All supplies of a robot arm enter at the back of its foot, and this part closes the window there and carries them: round sockets with M36, M20 and M16 threads, whose nuts behind measure 41, 24 and 19 mm across flats, and four M5 air fittings, 9.5 mm across flats. From the window's middle, the window is 70 × 134 mm, its seat is 96 × 148 mm, and M4 threads lie 41 mm to each side at heights −58, 0 and 58 mm. A circuit board of 66 × 42 mm, with holes on 57 × 34 mm, stands on its back on pressed-in spacers of 4.2 mm, an AA cell in a holder with two M3 screws 30 mm apart must be changeable from outside under a 70 × 36 mm cover with two M3 screws 58 mm apart, hands push the plugs in, and 200 are made a year.

The window decides the arrangement, because nuts and board must pass through it. The M36 nut is 47.3 mm over its corners, so with its socket 11 mm off the middle it clears the window's side by 0.3 mm. The two smaller sockets share the other side. About 10 mm of sheet remains between the socket holes, enough for the push of a plug.

The air fittings follow in a row at 12 mm pitch, which leaves 1 mm between their corners. The lower half is used twice: the cell and its cover outside, the board behind them. A 6.5 mm hole under the cover lets the cell's lead through.

I cut it by laser from 3 mm 5052-H32, 94 × 146 mm, and paint it. With 3 mm, M3 gets six turns, so holder and cover need no nuts. The four spacer holes are reamed to 4.2 mm, since the spacers are pressed in. Six 4.5 mm holes take the M4 screws.

The M36 socket brings in the motors' 220 V, and with paint all over, this metal panel would have no sure path to earth. So the paint is kept off a 10 mm circle round the upper two M4 holes, on the outer face; 8 mm toothed washers under those two heads join the panel to the earthed foot through its clean threads.

The part in FreeCAD (millimetres):

```python
"""Connector panel, drawn from inside the foot: the origin is at the window's middle, y points up, and z = 0 is the outer face."""

import FreeCAD as App
import Part
from FreeCAD import Vector

CLEAR = {2.5: 2.9, 3: 3.4, 4: 4.5, 5: 5.5, 6: 6.6, 8: 9}
BREAK_OUT = 0.5  # a cutter goes so far past the wall


def four(u, v, about=(0, 0)):
    return [(about[0] + a * u, about[1] + b * v) for a, b in ((1, 1), (-1, 1), (-1, -1), (1, -1))]


def moved(points, about):
    return [(about[0] + u, about[1] + v) for u, v in points]


PANEL_T = 3
PANEL_Z = 81
PANEL = (47, 73, 5)  # half width, half height, corner radius
PANEL_SCREWS = [(y, PANEL_Z + z) for y in (-41, 41) for z in (-58, 0, 58)]  # round the upper two, a 10 mm circle of the outer face stays free of paint, for earth
BOARD_V = -27
SPACER_D = 4.2
BOARD_HOLES = four(28.5, 17, (0, BOARD_V))
CELL_V = -40
HOLDER_SCREWS = [(-15, 0), (15, 0)]
GROMMET_AT, GROMMET_D = (0, -15), 6.5
CELL_COVER_SCREWS = [(-29, -16), (29, -16)]
POWER_SOCKET, ENCODER_SOCKET, SIGNAL_SOCKET = 36, 20, 16  # thread diameters: no plug fits another's socket
POWER_AT, ENCODER_AT, SIGNAL_AT = (11, 42), (-21, 21), (-23, 54)
AIR_INLETS = [(u, 3) for u in (-10, 2, 14, 26)]
PANEL_HOLES = [
    (CLEAR[4], moved(PANEL_SCREWS, (0, -PANEL_Z))),
    (POWER_SOCKET + 0.3, [POWER_AT]),
    (ENCODER_SOCKET + 0.3, [ENCODER_AT]),
    (SIGNAL_SOCKET + 0.3, [SIGNAL_AT]),
    (CLEAR[5], AIR_INLETS),
    (GROMMET_D, moved([GROMMET_AT], (0, CELL_V))),
    (SPACER_D, BOARD_HOLES),  # reamed
    (3, moved(HOLDER_SCREWS + CELL_COVER_SCREWS, (0, CELL_V))),  # tapped M3
]

u, v, r = PANEL
panel = Part.makeBox(2 * u, 2 * v, PANEL_T, Vector(-u, -v, 0))
panel = panel.makeFillet(r, [e for e in panel.Edges if e.BoundBox.ZLength > PANEL_T / 2])

holes = [
    Part.makeCylinder(d / 2, PANEL_T + 2 * BREAK_OUT, Vector(x, y, -BREAK_OUT))
    for d, points in PANEL_HOLES
    for x, y in points
]
panel = panel.cut(Part.makeCompound(holes))

result = panel
Part.show(result)
```
